- Barrel and mount of a double-acting air cylinder; 20,000 a year. x runs along the bore from the front face.
- Rod 5.96 mm; rod seal 9 mm across, 2.2 high, from x 2; bush 8 x 5 mm, pressed in at x 9.2.
- Piston for a 16 mm bore. Its bumper stops at x 15.5; its seal, 16.4 mm free, works from x 25.5 to 47.5.
- Cover 16.42 mm across from x 53, then a 30° cone and from x 56.7 a flange 16.92 mm across, ahead of a DIN 472 17 x 1 ring whose front is at x 57.7.
- M4 screw pairs at x 7: 14 mm apart through the wide sides, heads sunk; 12 mm apart through the narrow ones. Two M4 screws 25 mm apart into each end.
- Two M5 fittings, 4 mm studs, on one narrow side.
- 4 mm round magnetic switches along the wide sides.
- 0.7 MPa, proof 1.05; 800 N on the ring.
- Room 66 x 36 x 22 mm.

The screw holes 14 mm apart come within 4.75 mm of the axis, so a 16 mm bore can't run through. It is blind, with a solid 15.5 mm front wall, and is loaded from the rear.

The block is sawn from a solid 6063 profile, 32 x 20 mm, that already carries four switch grooves. Each is a 4.3 mm channel with a 3 mm mouth, which holds a 4 mm switch; 1.6 mm of wall remains to the bore. The block is then machined, honed and hard anodised for wear.

Behind the seal's working range the bore opens to a 16.5 mm cover seat. The rear 1 mm air drilling enters there, at x 49.8, so the 16.4 mm seal passes it untouched at assembly. A 30° cone leads the seal into the bore.

The ring's groove is 17.8 mm in a 17 mm mouth: allowing for the ring's gap, 800 N on 18.5 mm² of shoulder is 43 MPa. Counterbores 6.5 mm deep sink the M4 heads.

The model, in FreeCAD:

```python
"""Body."""

import math
import FreeCAD as App
import Part
from FreeCAD import Vector

BORE = 16
LEAD_IN = 0.3  # chamfer at mouths and ends that take another piece
TAP_LEAD, TAP_ROOM = 1.5, 1.5  # pitches: the lead of a form E bottoming tap below the full thread, and the hole below its tip
BODY_L, BODY_W, BODY_H = 60, 32, 20
CORNER_R = 0.4
CHANNEL_D, CHANNEL_MOUTH, CHANNEL_SINK = 4.3, 3, 2.4  # grooves for 4 mm round auto switches
CHANNEL_PITCH = 18
CHANNEL_LIP_R = 0.2
MOUNT_X, MOUNT_D = 7, 4.5  # clearance holes for M4, ISO 273 medium
MOUNT_PITCH = 14
CBORE_D, CBORE_DEPTH = 7.6, 6.5  # for ISO 4762 M4 heads
CROSS_PITCH = 12  # the pair through the narrow faces
END_PITCH = 25  # two tapped holes in each end
END_THREAD, END_THREAD_PITCH, END_THREAD_DEPTH = 4, 0.7, 6  # M4 x 0.7 and its full thread
END_TAP_DEPTH = END_THREAD_DEPTH + TAP_LEAD * END_THREAD_PITCH
END_DRILL_DEPTH = END_TAP_DEPTH + TAP_ROOM * END_THREAD_PITCH
THREAD_CHAMFER = 0.2
FRONT_PORT_X, REAR_PORT_X = 16.5, BODY_L - 11.5
PORT_STAGGER = 2
PORTS = [(FRONT_PORT_X, -PORT_STAGGER), (REAR_PORT_X, PORT_STAGGER)]
PORT_THREAD, PORT_PITCH, PORT_THREAD_DEPTH = 5, 0.8, 4.5  # M5 x 0.8 and its full thread, for miniature fittings with 4 long studs
PORT_TAP_DEPTH = PORT_THREAD_DEPTH + TAP_LEAD * PORT_PITCH
PORT_DRILL_DEPTH = PORT_TAP_DEPTH + TAP_ROOM * PORT_PITCH
AIR_D, AIR_DEPTH = 1, 9.2
AIR_OFFSET = 1.3
AIR_HOLES = [(FRONT_PORT_X, -PORT_STAGGER), (REAR_PORT_X + AIR_OFFSET, PORT_STAGGER)]
FRONT_WALL = 15.5
PASSAGE_D = 6.35  # reamed in line with bore and bush seat
GLAND_X, GLAND_W, GLAND_D = 2, 2.5, 9  # groove of the rod seal
BUSH_D = 8
BUSH_X = 9.2
COVER_SEAT_D, COVER_SEAT_X = 16.5, 49.2
MOUTH_D, MOUTH_DEPTH, MOUTH_CONE = 17, 3.4, 30
RING_GROOVE_D, RING_GROOVE_W, RING_LAND = 17.8, 1.1, 1.3
CONE_SLOPE = math.tan(math.radians(MOUTH_CONE))
CONE_L = (MOUTH_D - COVER_SEAT_D) / 2 / CONE_SLOPE
BORE_END_X = COVER_SEAT_X - (COVER_SEAT_D - BORE) / 2 / CONE_SLOPE

X_AXIS = Vector(1, 0, 0)
INTO_PORT_FACE = Vector(0, -1, 0)


def port_mouth(x, z):
    """The mouth of a hole in the port face."""
    return Vector(x, BODY_W / 2, z)


def tapped_hole(mouth, inward, thread, pitch, thread_depth, drill_depth):
    """A chamfered thread at its major diameter, with the tap drilling below it."""
    chamfer = Part.makeCone(thread / 2 + THREAD_CHAMFER, thread / 2, THREAD_CHAMFER, mouth, inward)
    full_thread = Part.makeCylinder(thread / 2, thread_depth, mouth, inward)
    drilling = Part.makeCylinder((thread - pitch) / 2, drill_depth, mouth, inward)
    return full_thread.multiFuse([chamfer, drilling])


def extruded_body():
    """The extruded section with its four switch grooves."""
    block = Part.makeBox(BODY_L, BODY_W, BODY_H, Vector(0, -BODY_W / 2, -BODY_H / 2))
    corners = [e for e in block.Edges if abs(e.Length - BODY_L) < 1e-4]
    block = block.makeFillet(CORNER_R, corners)

    channels = []
    for y in (-CHANNEL_PITCH / 2, CHANNEL_PITCH / 2):
        z = BODY_H / 2 - CHANNEL_SINK
        channels.append(Part.makeCylinder(CHANNEL_D / 2, BODY_L, Vector(0, y, z), X_AXIS))
        channels.append(Part.makeBox(BODY_L, CHANNEL_MOUTH, CHANNEL_SINK, Vector(0, y - CHANNEL_MOUTH / 2, z)))
    channels += [c.rotated(Vector(0, 0, 0), X_AXIS, 180) for c in channels]
    for channel in channels:
        block = block.cut(channel)
    block = block.removeSplitter()

    lips = [
        e for e in block.Edges
        if abs(e.Length - BODY_L) < 1e-4
        and abs(abs(abs(e.CenterOfMass.y) - CHANNEL_PITCH / 2) - CHANNEL_MOUTH / 2) < 1e-4
    ]
    return block.makeFillet(CHANNEL_LIP_R, lips)


body = extruded_body()

# Rod passage, bush seat, blind bore, cover seat and rear mouth
points = [
    (0, 0), (0, PASSAGE_D / 2 + LEAD_IN), (LEAD_IN, PASSAGE_D / 2),
    (BUSH_X, PASSAGE_D / 2), (BUSH_X, BUSH_D / 2),
    (FRONT_WALL - LEAD_IN, BUSH_D / 2), (FRONT_WALL, BUSH_D / 2 + LEAD_IN),
    (FRONT_WALL, BORE / 2), (BORE_END_X, BORE / 2),
    (COVER_SEAT_X, COVER_SEAT_D / 2), (BODY_L - MOUTH_DEPTH - CONE_L, COVER_SEAT_D / 2),
    (BODY_L - MOUTH_DEPTH, MOUTH_D / 2), (BODY_L - LEAD_IN, MOUTH_D / 2),
    (BODY_L, MOUTH_D / 2 + LEAD_IN), (BODY_L, 0), (0, 0),
]
section = Part.Face(Part.makePolygon([Vector(x, r, 0) for x, r in points]))
body = body.cut(section.revolve(Vector(0, 0, 0), X_AXIS, 360))

# Grooves of the rod seal and the snap ring
body = body.cut(Part.makeCylinder(GLAND_D / 2, GLAND_W, Vector(GLAND_X, 0, 0), X_AXIS))
ring_x = BODY_L - RING_LAND - RING_GROOVE_W
body = body.cut(Part.makeCylinder(RING_GROOVE_D / 2, RING_GROOVE_W, Vector(ring_x, 0, 0), X_AXIS))

# Mounting holes through the wide faces, counterbored from both sides
for y in (-MOUNT_PITCH / 2, MOUNT_PITCH / 2):
    body = body.cut(Part.makeCylinder(MOUNT_D / 2, BODY_H, Vector(MOUNT_X, y, -BODY_H / 2)))
    for side in (1, -1):
        inward = Vector(0, 0, -side)
        mouth = Vector(MOUNT_X, y, side * BODY_H / 2)
        seat = Vector(MOUNT_X, y, side * (BODY_H / 2 - CBORE_DEPTH))
        body = body.cut(Part.makeCylinder(CBORE_D / 2, CBORE_DEPTH, mouth, inward))
        body = body.cut(Part.makeCone(MOUNT_D / 2 + LEAD_IN, MOUNT_D / 2, LEAD_IN, seat, inward))

# Mounting holes through the narrow faces
for side in (1, -1):
    mouth = port_mouth(MOUNT_X, side * CROSS_PITCH / 2)
    body = body.cut(Part.makeCylinder(MOUNT_D / 2, BODY_W, mouth, INTO_PORT_FACE))

# Tapped holes in both ends
for x, out in ((0, -1), (BODY_L, 1)):
    for side in (1, -1):
        body = body.cut(tapped_hole(
            Vector(x, side * END_PITCH / 2, 0), Vector(-out, 0, 0),
            END_THREAD, END_THREAD_PITCH, END_THREAD_DEPTH, END_DRILL_DEPTH,
        ))

# Ports and their air drillings
for x, z in PORTS:
    body = body.cut(tapped_hole(
        port_mouth(x, z), INTO_PORT_FACE,
        PORT_THREAD, PORT_PITCH, PORT_THREAD_DEPTH, PORT_DRILL_DEPTH,
    ))
for x, z in AIR_HOLES:
    body = body.cut(Part.makeCylinder(AIR_D / 2, AIR_DEPTH, port_mouth(x, z), INTO_PORT_FACE))

result = body.removeSplitter()
Part.show(result)
```
